- Job: close the lower end of a micro servo, clamp the lead's grommet and back the foam pad that presses on the circuit board.
- Datum: seam plane, mid-length and mid-width; up is positive.
- Case above: 23.8 × 11.3 mm outside, 0.95 mm walls, posts of 1.5 mm radius round the screws.
- Four 1.2 mm screws at x ±10.45, y ±4.2; undersides of their 2.3 mm heads at -3.0.
- Motor, 10 mm with 8 mm flats across y: x -5.19, end at -2.0, solder tags to -2.3.
- Circuit board: underside at +1.2, from x 0.2 to 9.9.
- Foam pad: 4 × 4 × 4 mm, glued to this cover's floor at x 3.6; the MOSFETs under the board squeeze it by a fifth.
- Grommet in the +x end wall, centre at +0.7: neck 4.6 × 2.6 mm, to be squeezed by 0.4 mm; inside flange 5.2 × 3.6 × 0.8 mm. Three 1 mm wires leave it side by side. It must not be pushed inward.
- The frame opening is 24.2 × 11.7 mm. Make 50,000 a year.

Most of this cover's shape comes from the motor's end and the grommet. It is a shallow tray, 3.7 mm deep, injection moulded in PA6-GF30 and parted at the seam, so that one core forms the lip, room, notch and screw holes.

The 0.9 mm floor stays 0.5 mm clear of the motor's tags. Walls of 1.5 mm clear the motor's flats by about 0.13 mm and leave enough thickness for a lip 0.6 mm high, which enters the case with 0.04 mm of play.

The corners are cut back 0.7 mm to seat the screw heads. That leaves 3.0 mm of post between each head and the seam.

A notch in the end wall takes the lower part of the grommet's neck. Behind the flange stands a wall whose fork rises to 0.2 mm below the board. Its 3.6 mm gap passes the 3 mm row of wires but catches the 5.2 mm flange by 0.8 mm on each side.

CAD program (CadQuery, mm):

```python
"""Bottom cover. Heights are from its underside: the seam, the brief's datum, is at z = 3.7."""

import math
import cadquery as cq

LENGTH = 23.8
WIDTH = 11.3
CORNER_R = 0.8
BOTTOM_EDGE_R = 0.5
LOWER_SEAM = 3.7
DRAFT = 0.5
NOTCH_DRAFT = 3
WALL = 0.9  # floor
CASE_WALL = 0.95
BOTTOM_WALL = 1.5
LIP_HEIGHT = 0.6
LIP_PLAY = 0.04
ROOT_R = 0.3
LEAD_IN, LEAD_ANGLE = 0.3, 30  # the fork's bevel is 0.3, the lip's 0.3 x tan 30 = 0.17
SCREW_X, SCREW_Y = 10.45, 4.2
SCREW_SEAT, SCREW_RECESS_R = 0.7, 1.35
CLEAR_MOUTH_D = 1.5
CASE_POST_R = 1.5
BOARD_Z = 4.9
LEAD_Z = 4.4
GROMMET_NECK = (4.6, 2.6)
NECK_SQUEEZE = 0.4
GROMMET_FLANGE, GROMMET_FLANGE_THICK, FLANGE_PLAY = (5.2, 3.6), 0.8, 0.1
FORK_GAP, FORK_THICK, FORK_TOP = 3.6, 0.8, BOARD_Z - 0.2  # a fork behind the flange keeps the grommet from being pushed in
ON_BASE = (True, True, False)
SCREWS = [(sx * SCREW_X, sy * SCREW_Y) for sx in (1, -1) for sy in (1, -1)]


def slope(degrees):
    return math.tan(math.radians(degrees))


def level(z):
    return cq.Workplane("XY", origin=(0, 0, z))


def room(start, end, wall, post_r, taper=DRAFT):
    """The inside of a case part, narrowing from height start to end: within the wall, clear of the four screw posts."""
    plan = (
        cq.Sketch()
        .rect(LENGTH - 2 * wall, WIDTH - 2 * wall)
        .push(SCREWS)
        .circle(post_r, mode="s")
        .reset()
        .clean()
        .vertices()
        .filter(lambda v: abs(v.X) > LENGTH / 2 - wall - 0.01 or abs(v.Y) > WIDTH / 2 - wall - 0.01)
        .fillet(ROOT_R)
        .reset()
    )
    return level(start).placeSketch(plan).extrude(end - start, taper=taper)


def lip(seam, wall, post_r):
    """Fills the mouth of the case part above the seam, with play and a lead-in."""
    wall, post_r = wall + LIP_PLAY, post_r + LIP_PLAY
    plug = room(seam, seam + LIP_HEIGHT, wall, post_r, NOTCH_DRAFT)
    return plug.faces(">Z").edges().chamfer(LEAD_IN * slope(LEAD_ANGLE))


def lead_notch():
    """The grommet's notch in the end wall, from the lower seam down."""
    depth = (GROMMET_NECK[1] - NECK_SQUEEZE) / 2 - (LEAD_Z - LOWER_SEAM)
    top, bottom = LOWER_SEAM + 2 * LIP_HEIGHT, LOWER_SEAM - depth
    half_top = (GROMMET_NECK[0] + 0.2) / 2
    half_bottom = half_top - (top - bottom) * slope(NOTCH_DRAFT)
    return (
        cq.Workplane("YZ", origin=(LENGTH / 2 + 0.5, 0, 0))
        .polyline([(-half_bottom, bottom), (half_bottom, bottom), (half_top, top), (-half_top, top)])
        .close()
        .extrude(-2)
        .edges("|X and <Z")
        .fillet(0.5)
    )


outline = cq.Sketch().rect(LENGTH, WIDTH).vertices().fillet(CORNER_R).reset()
cover = (
    level(LOWER_SEAM)
    .placeSketch(outline)
    .extrude(-LOWER_SEAM, taper=DRAFT)
    .faces("<Z")
    .edges()
    .fillet(BOTTOM_EDGE_R)
    .faces(">Z")
    .edges()
    .chamfer(0.05)
)

# open corners for the screw heads
cover = cover.cut(
    level(0)
    .rarray(2 * SCREW_X + 2, 2 * SCREW_Y + 2, 2, 2)
    .rect(2 * SCREW_RECESS_R + 2, 2 * SCREW_RECESS_R + 2)
    .extrude(SCREW_SEAT)
    .edges("|Z")
    .fillet(SCREW_RECESS_R)
)

# lip, and room for the motor's end and the wires
cover = (
    cover.union(lip(LOWER_SEAM, CASE_WALL, CASE_POST_R))
    .cut(level(LOWER_SEAM).box(LENGTH - 2 * BOTTOM_WALL, WIDTH - 2 * BOTTOM_WALL, LIP_HEIGHT, centered=ON_BASE))
    .cut(room(LOWER_SEAM, WALL, BOTTOM_WALL, CASE_POST_R))
)

# notch for the grommet's neck, pocket for its flange, and behind it a wall whose fork straddles the wires
pocket = GROMMET_FLANGE_THICK + FLANGE_PLAY
fork_x, ahead = LENGTH / 2 - CASE_WALL - pocket, (False, True, False)
cover = (
    cover.cut(lead_notch())
    .union(
        cq.Workplane("XY", origin=(fork_x - FORK_THICK, 0, WALL))
        .box(pocket + FORK_THICK, 2 * SCREW_Y, LOWER_SEAM - WALL, centered=ahead)
    )
    .cut(
        cq.Workplane("XY", origin=(fork_x, 0, WALL))
        .box(pocket, GROMMET_FLANGE[0] + 2 * FLANGE_PLAY, FORK_TOP, centered=ahead)
    )
)
fork_base = cq.Workplane("XY", origin=(fork_x - FORK_THICK, 0, LOWER_SEAM))
fork = (
    fork_base.box(FORK_THICK, GROMMET_FLANGE[0], FORK_TOP - LOWER_SEAM, centered=ahead)
    .cut(fork_base.box(FORK_THICK, FORK_GAP, FORK_TOP, centered=ahead))
    .faces(">Z")
    .edges(">X")
    .chamfer(LEAD_IN)
)
cover = cover.union(fork)

cover = cover.cut(level(0).pushPoints(SCREWS).circle(CLEAR_MOUTH_D / 2).extrude(LOWER_SEAM))

result = cover
```
